- Carries a dispensing head's upright axis on a moving ram; 250 a year.
- Datum: ram's nose face. Points are (x from its middle, z from the cover's lower edge), in mm.
- Ram: M5 threads (±19, 56 and 70); 4 mm dowels (±16.5, 63).
- Front: 15 mm rail at x 12, z 1 to 151, M3 at z 16, 56, 96, 136; stop, M3 (-34 and -28, 24); sensor, M3 (-34.5 and -27.5, 90.3), its 7 x 5 plug passing back at (-31, 96); M4 idler pin (-16, 10); M4 spring post (33.5, 147).
- Rear: motor (-16, 130), M3 on a 31 square, pilot 22, 54 long with brake, 3 of belt adjustment; conduit bracket, M3 (21, 106 and 118).
- Arm buffers, 8 across, reach 2 ahead of the datum at (±31, 68); keep 2 clear.
- Cover: sides ±38.8, rear wall 50.8 behind, welded top, M3 side screws at z 7 and 104.
- Load: 20 N, 73 ahead.

Everything in the head hangs on this plate, so it is one piece of 8 mm 6061-T6, 77.4 mm wide and 151 mm high, milled from both faces.

Motor and brake are the tight fit. Mounted on the rear face, they would end 54 mm back, beyond the cover's wall at 50.8. A 4 mm recess brings them to 50 mm. The motor's holes and pilot bore are slots, 3 mm longer than wide, for belt tension.

Two dowels pressed in beside the rail give it a straight edge to lie against. The M5 heads sink 5.3 mm, because the right-hand pair lies under the rail; the plate must be bolted to the ram first.

Pockets 11 mm across and 4 mm deep leave the arm's buffers their 2 mm. An 11 x 5.5 mm slot passes the sensor's plug. Above z 114 the sides taper by 1 mm to clear the cover's welds. Cover screws enter threads in the edges.

The model, in FreeCAD:

```python
"""Z back plate."""

import FreeCAD as App
import Part
from FreeCAD import Vector

SHEET = 1.2                                   # every cover and bracket
PLAY = 0.1                                    # between a cover and what it is screwed to
PITCH = {3: 0.5, 4: 0.7, 5: 0.8}
CLEAR = {3: 3.4, 4: 4.5, 5: 5.5}
COUNTERBORE = {3: 6, 4: 7.5, 5: 9}
DOWEL = 4
DOWEL_TIGHT = 3.98
DOWEL_FREE = 4.04
LEAD_IN, PILOT_PLAY = 0.3, 0.1                # at every bore that takes a motor
MILLED_R = 3.5                                # inside corners of milled outlines
OVERRUN = 2                                   # from each end of travel to its buffer
BUFFER_H = 8
TEETH = 20
TOOTH_PITCH = 2
MGN15 = dict(w=15, h=10, pitch=40, sink=4.5, block_w=32, block_l=42, block_h=16, gap=4, across=25, along=20, thread=4)
NEMA17 = dict(side=42.3, holes=31, pilot=22, boss=2, shaft=5)
SENSOR_HOLES = 7
SENSOR_HOLE_OFF = 5.7
BUFFER_POCKET = (11, 4)                                             # in the Z back plate
RAM_PORTS = [(x, z) for x in (-19, 19) for z in (24, 38)]
RAM_DOWELS = [(-16.5, 31), (16.5, 31)]
Y_BUFFERS_IN = [(-31, 36), (31, 36)]
Z_TRAVEL = (0, 50)
HEAD_BELOW = 32                                                     # the cover's lower edge under the arm's
HEAD_HALF = 40
HEAD_SCREWS_Z = (7, 104)
HEAD_FITTING = (21, 112)
HEAD_BRACKET_SCREWS = [(HEAD_FITTING[0], HEAD_FITTING[1] + z) for z in (-6, 6)]   # driven through the fitting's hole
BACK_T, BACK_HALF, BACK_FROM, BACK_TO = 8, HEAD_HALF - SHEET - PLAY, 1, 152
BACK_TAPER_Z, BACK_TAPER = 114, 1                                   # room for the cover's welded top
Z_RAIL_X = 12
Z_RAIL_L = 150
Z_RAIL_STOPS = [(Z_RAIL_X + (MGN15["w"] + DOWEL) / 2, z) for z in (16, 136)]   # two dowels that the rail lies against
Z_MOTOR = (-16, 130)
Z_BELT_L = 280
Z_ADJUST = 3
RECESS_X, RECESS_Z, RECESS_DEPTH = 5.5, 107, 4                      # the motor is let into the back plate, which leaves room for its brake
Z_IDLER_Z = Z_MOTOR[1] - (Z_BELT_L - TEETH * TOOTH_PITCH) / 2
BAR_H = 10
STOP_X = -31
STOP_H = 8
STOP_SCREWS = 6
STOP_Z = BAR_H + OVERRUN + BUFFER_H
EAR_Z = STOP_Z + STOP_H + BUFFER_H + OVERRUN + Z_TRAVEL[1]
Z_VANE_H = 9.5
Z_SENSOR, Z_LEAD_SLOT = (-31, -BACK_T, EAR_Z + Z_VANE_H - 1.5), (11, 5.5)   # the sensor's plug passes the slot
SPRING_X = 33.5
SPRING_POSTS_Z = (54, 147)
UP = Vector(0, 0, 1)
RIGHT = Vector(1, 0, 0)
LEFT = Vector(-1, 0, 0)
BACK = Vector(0, 1, 0)
FRONT = Vector(0, -1, 0)


def pair(spacing, middle=0):
    return (middle - spacing / 2, middle + spacing / 2)


def square(spacing, middle=(0, 0)):
    return [(u, v) for u in pair(spacing, middle[0]) for v in pair(spacing, middle[1])]


def both_sides(*corners):
    """The corners of a right half, followed by their mirror images."""
    return [*corners, *[(-c[0], *c[1:]) for c in reversed(corners)]]


def along_y(corners, start, end):
    """Extrudes an outline given in (x, z)."""
    points = [Vector(x, start, z) for x, z in corners]
    return Part.Face(Part.makePolygon(points + points[:1])).extrude(BACK * (end - start))


def holes(d, depth, points, axis=UP):
    """Holes that start at points, on a face that looks along axis."""
    return [Part.makeCylinder(d / 2, depth, Vector(*p), axis * -1) for p in points]


def tapped(size, depth, points, axis=UP):
    """Blind threads, drilled three pitches deeper."""
    return (holes(size, depth, points, axis)
            + holes(size - PITCH[size], depth + 3 * PITCH[size], points, axis))


def tapped_through(size, wall, points, axis=UP):
    return holes(size, wall, points, axis)


def counterbored(size, through, sink, points, axis=UP):
    return holes(CLEAR[size], through, points, axis) + holes(COUNTERBORE[size], sink, points, axis)


def slots(length, width, depth, points, axis, way):
    """Round-ended slots that lie along way."""
    reach = way * ((length - width) / 2)
    tip = way * (length / 2)
    side = axis.cross(way) * (width / 2)
    solids = []
    for p in points:
        c = Vector(*p)
        wire = Part.Wire([
            Part.Arc(c + reach + side, c + tip, c + reach - side).toShape(),
            Part.LineSegment(c + reach - side, c - reach - side).toShape(),
            Part.Arc(c - reach - side, c - tip, c - reach + side).toShape(),
            Part.LineSegment(c - reach + side, c + reach + side).toShape(),
        ])
        solids.append(Part.Face(wire).extrude(axis * -depth))
    return solids


def rail_holes(guide, length, first):
    return [first + k * guide["pitch"] for k in range(int((length - first - 5) // guide["pitch"]) + 1)]


def face(points):
    return [(x, -BACK_T, z) for x, z in points]


Z_RAIL_HOLES = [(Z_RAIL_X, BACK_FROM + z) for z in rail_holes(MGN15, Z_RAIL_L, 15)]
Z_SENSOR_HOLES = [(x, Z_SENSOR[2] - SENSOR_HOLE_OFF) for x in pair(SENSOR_HOLES, Z_SENSOR[0])]

plate = along_y(both_sides((BACK_HALF, BACK_FROM), (BACK_HALF, BACK_TAPER_Z), (BACK_HALF - BACK_TAPER, BACK_TO)), -BACK_T, 0)

recess = Part.makeBox(RECESS_X + BACK_HALF, RECESS_DEPTH, BACK_TO - RECESS_Z, Vector(-BACK_HALF, -RECESS_DEPTH, RECESS_Z))
corner = Vector(RECESS_X, -RECESS_DEPTH / 2, RECESS_Z)
recess = recess.makeFillet(MILLED_R, [e for e in recess.Edges if e.CenterOfMass.distanceToPoint(corner) < 0.01])
plate = plate.cut(recess)

cuts = holes(*BUFFER_POCKET, [(x, 0, z + HEAD_BELOW) for x, z in Y_BUFFERS_IN], BACK)
cuts += counterbored(5, BACK_T, 5.3, face((x, z + HEAD_BELOW) for x, z in RAM_PORTS), FRONT)
cuts += holes(DOWEL_FREE, BACK_T, face((x, z + HEAD_BELOW) for x, z in RAM_DOWELS), FRONT)
cuts += holes(DOWEL_TIGHT, BACK_T, face(Z_RAIL_STOPS), FRONT)
cuts += tapped_through(3, BACK_T, face(Z_RAIL_HOLES + Z_SENSOR_HOLES + HEAD_BRACKET_SCREWS), FRONT)
cuts += tapped_through(4, BACK_T, face([(Z_MOTOR[0], Z_IDLER_Z), (SPRING_X, SPRING_POSTS_Z[1])]), FRONT)
cuts += holes(CLEAR[3], BACK_T, face((x, STOP_Z + STOP_H / 2) for x in pair(STOP_SCREWS, STOP_X)), FRONT)
cuts += slots(*Z_LEAD_SLOT, BACK_T, [Z_SENSOR], FRONT, RIGHT)

pilot = NEMA17["pilot"] + 2 * PILOT_PLAY                        # NEMA 17 face; the motor slides to tension the belt
plate = plate.cut(slots(pilot + Z_ADJUST, pilot, BACK_T, face([Z_MOTOR]), FRONT, UP)[0])
middle = Vector(Z_MOTOR[0], -RECESS_DEPTH, Z_MOTOR[1])
rim = [e for e in plate.Edges
       if abs(e.CenterOfMass.y + RECESS_DEPTH) < 0.01
       and e.CenterOfMass.distanceToPoint(middle) < pilot / 2 + Z_ADJUST]
plate = plate.makeChamfer(LEAD_IN, rim)

cuts += slots(CLEAR[3] + Z_ADJUST, CLEAR[3], BACK_T, face(square(NEMA17["holes"], Z_MOTOR)), FRONT, UP)
for side in (LEFT, RIGHT):
    cuts += tapped(3, 6.5, [(side.x * BACK_HALF, -BACK_T / 2, z) for z in HEAD_SCREWS_Z], side)

for tool in cuts:
    plate = plate.cut(tool)

result = plate.removeSplitter()
Part.show(result)
```
